The lower wheel of a band saw overhangs its bearing case, and one sheet wall can't hold that case steady. Design the reinforcement behind the wall.

Measure x toward the column, y toward the operator, z from the floor. The wall's rear face is y = 48. The column's flat side is at x = 134, and its rear at y = 27. The wall ends at x = −248. Keep between z = 615 (motor) and z = 886 (shelf).

The case is 76 mm in diameter, centred on x = −38, z = 704, and needs 2 mm all round for alignment. Three steel bushes of 22 mm, welded to the wall's rear face, stand 79 mm from that centre: left, right and above. They reach back to y = 24.5.

The wheel pulls up with 3.2 kN. This pushes the upper bush back with 3.0 kN and draws each side bush forward with 1.5 kN. Quantity: 3,000 a year.

The bushes need a second support well behind the wall, so that they are held at two places along their length. I fold a shallow box from 2.66 mm S235, 364 x 151 mm, with its back at y = 27. Flanges 21 mm deep at the top, the foot and the left end reach the wall. The right end stays open and closes against the column's flat side. The box thus carries load into the column as well as the wall.

The bush holes are 22.4 mm. The bushes come through by 2.5 mm, which leaves an edge to weld round at the back.

The case passes through an 81 mm hole, 2.5 mm clear all round, so alignment never brings it against the sheet.

Everything is laser-cut in one blank with three folds, and S235 welds well to wall, bushes and column.

The part in build123d (millimetres):

```python
"""Cross box."""

from math import cos, radians, sin, tan
from build123d import *

UP = (0, 0, 1)
RIGHT = (1, 0, 0)
FRONT = (0, 1, 0)
ADD = Mode.ADD
CUT = Mode.SUBTRACT


def polar(r, angle, centre=(0, 0)):
    return centre[0] + r * cos(radians(angle)), centre[1] + r * sin(radians(angle))


WALL_T = 2.66
THROAT_X = 134
COLUMN_Y = 27
BACK_Y = 48
BOX_X, BOX_Z0, BOX_Z1 = -230, 653, 804
AXLE_X = -38
LOWER_Z = 704
CASE_D = 76
JACK_R = 79
JACK_ANGLES = (0, 90, 180)
BUSH_D = 22
JACKS = [polar(JACK_R, a, (AXLE_X, LOWER_Z)) for a in JACK_ANGLES]


def at(point, way=UP, turn=0):
    """A place whose z points the given way; its y stays upright, unless it is turned."""
    across = Vector(UP).cross(Vector(way))
    return Location(Plane(point, across if across.length else RIGHT, way)) * Rot(0, 0, turn)


def boss(d, length, places, way=UP, mode=ADD):
    with Locations(*[at(p, way) for p in places]):
        Cylinder(d / 2, length, align=(Align.CENTER, Align.CENTER, Align.MIN), mode=mode)


def drill(d, depth, places, way=UP):
    boss(d, depth, places, way, CUT)


def folded(points, t, flanges):
    """Adds a sheet whose outer face has these corners, anticlockwise from outside, with flanges folded inward at radius t.
    flanges: {edge: (angle, length, short at its start, short at its end)}; a negative shortening lengthens the leg alone."""
    p = [Vector(c) for c in points]
    normal = (p[1] - p[0]).cross(p[2] - p[1]).normalized()
    ways = [(b - a).normalized() for a, b in zip(p, p[1:] + p[:1])]
    back = [2 * t * tan(radians(flanges[k][0] / 2)) if k in flanges else 0 for k in range(len(p))]
    flat = [p[k] + (ways[k] * back[k - 1] - ways[k - 1] * back[k]) / ways[k - 1].cross(ways[k]).length for k in range(len(p))]
    extrude(Face(Wire.make_polygon(flat)), t, dir=-normal)
    for k, (angle, length, start, end) in flanges.items():
        out, span = ways[k].cross(normal), (flat[(k + 1) % len(p)] - flat[k]).length
        a, b = flat[k] + ways[k] * max(start, 0), flat[k] + ways[k] * (span - max(end, 0))
        hinge = Axis(a - normal * 2 * t, ways[k])
        revolve(Face(Wire.make_polygon([a, b, b - normal * t, a - normal * t])), hinge, angle)
        a, b = flat[k] + ways[k] * start, flat[k] + ways[k] * (span - end)
        leg = Face(Wire.make_polygon([a, b, b + out * (length - back[k]), a + out * (length - back[k])]))
        add(Solid.extrude(leg, normal * -t).rotate(hinge, angle))


deep = BACK_Y - COLUMN_Y
with BuildPart() as part:
    folded([(BOX_X, COLUMN_Y, BOX_Z0), (THROAT_X, COLUMN_Y, BOX_Z0), (THROAT_X, COLUMN_Y, BOX_Z1), (BOX_X, COLUMN_Y, BOX_Z1)], WALL_T,
           {0: (90, deep, -2.4, 0), 2: (90, deep, 0, -2.4), 3: (90, deep, -2.4, -2.4)})
    drill(CASE_D + 5, WALL_T, [(AXLE_X, COLUMN_Y, LOWER_Z)], FRONT)
    drill(BUSH_D + 0.4, WALL_T, [(x, COLUMN_Y, z) for x, z in JACKS], FRONT)

result = part.part
```
